A robot arm's cables and air hoses, a bundle 25.5 mm across, pass down through the hollow drive of its base joint, whose 36 mm bore spins at up to 3,840 rpm. This part keeps them from touching the bore. Measured from the face where the turning shoulder meets the drive, the bore runs 79 mm down, and six screw heads that spin with it stand 4 mm lower still, 19 mm from the axis; above the face the shoulder has a recess 60.4 mm across and 2 mm deep, round a 56 mm hole, and the part turns with the shoulder through ±240°. Grease may reach it, the lines are fed down through it one after another, most with a plug of 16 x 9 mm on the end, they rub on it as they twist, and 1,500 are made a year.

The sleeve is a thin tube with a collar. The 60 mm collar is 1.8 mm thick and lies in the 2 mm recess, caught between shoulder and drive, so it needs no screws.

Acetal slides well against cable jackets and stands grease. At 1,500 a year a simple mould pays, and it gives a smooth bore without a seam along it.

Length is 84 mm, so the tube ends about 3 mm beyond the spinning bore. The screw heads reach 0.8 mm further, but lie 4.5 mm outside the rounded edge of the tube's bore, so a line would have to turn almost square to touch them. Outside it tapers from 34 to 31 mm, which leaves at least 1 mm all round. Inside it goes from 30 to 27 mm, still 1.5 mm more than the bundle. The last plug passes too: beside it the 27 mm end leaves over 330 mm², and all the lines together fill 142 mm². Both tapers are the same 1.02° of draft, so the wall stays 2 mm down to the rounded edge.

The mouth opens to 32 mm at the collar, so that the lines don't catch on an edge when they are fed down.

The lines rub across the lower end's inner edge as they twist, and a square edge would wear into their jackets. So that edge has a 1 mm radius, which takes half the wall and opens the end to 29 mm. The mould's core and cavity meet in a ring where the radius begins, and any flash there must be trimmed off, as the lines rub on it.

The model, in CadQuery:

```python
"""J1 cable sleeve. z = 0 is the collar's upper face, 1.8 mm above the drive's face, and +z runs down the bore."""

import math
import cadquery as cq

PILOT = 2
CABLE_SLEEVE = {"J1": (60, 34, 30, 84, 1.02), "J4": (38, 20.4, 18.2, 67, 0.52)}
SLEEVE_COLLAR = PILOT - 0.2
SLEEVE_ROUND = 1  # radius of the lower end's inner edge, across which the lines rub


def tan(degrees):
    return math.tan(math.radians(degrees))


def sleeve_forms(joint):
    """It lines a hollow reducer."""
    collar, outside, inside, length, draft = CABLE_SLEEVE[joint]
    taper = length * tan(draft)
    return (
        cq.Workplane("XZ")
        .polyline([
            (inside / 2 + 1, 0),
            (collar / 2, 0),
            (collar / 2 - 0.05, SLEEVE_COLLAR),
            (outside / 2, SLEEVE_COLLAR),
            (outside / 2 - taper, length),
            (inside / 2 - taper, length),
            (inside / 2, 1),
        ])
        .close()
        .revolve(360, (0, 0), (0, 1))
    )


def make_j1_cable_sleeve():
    sleeve = sleeve_forms("J1")
    return sleeve.faces(">Z").edges(cq.selectors.RadiusNthSelector(0)).fillet(SLEEVE_ROUND)


result = make_j1_cable_sleeve()
```
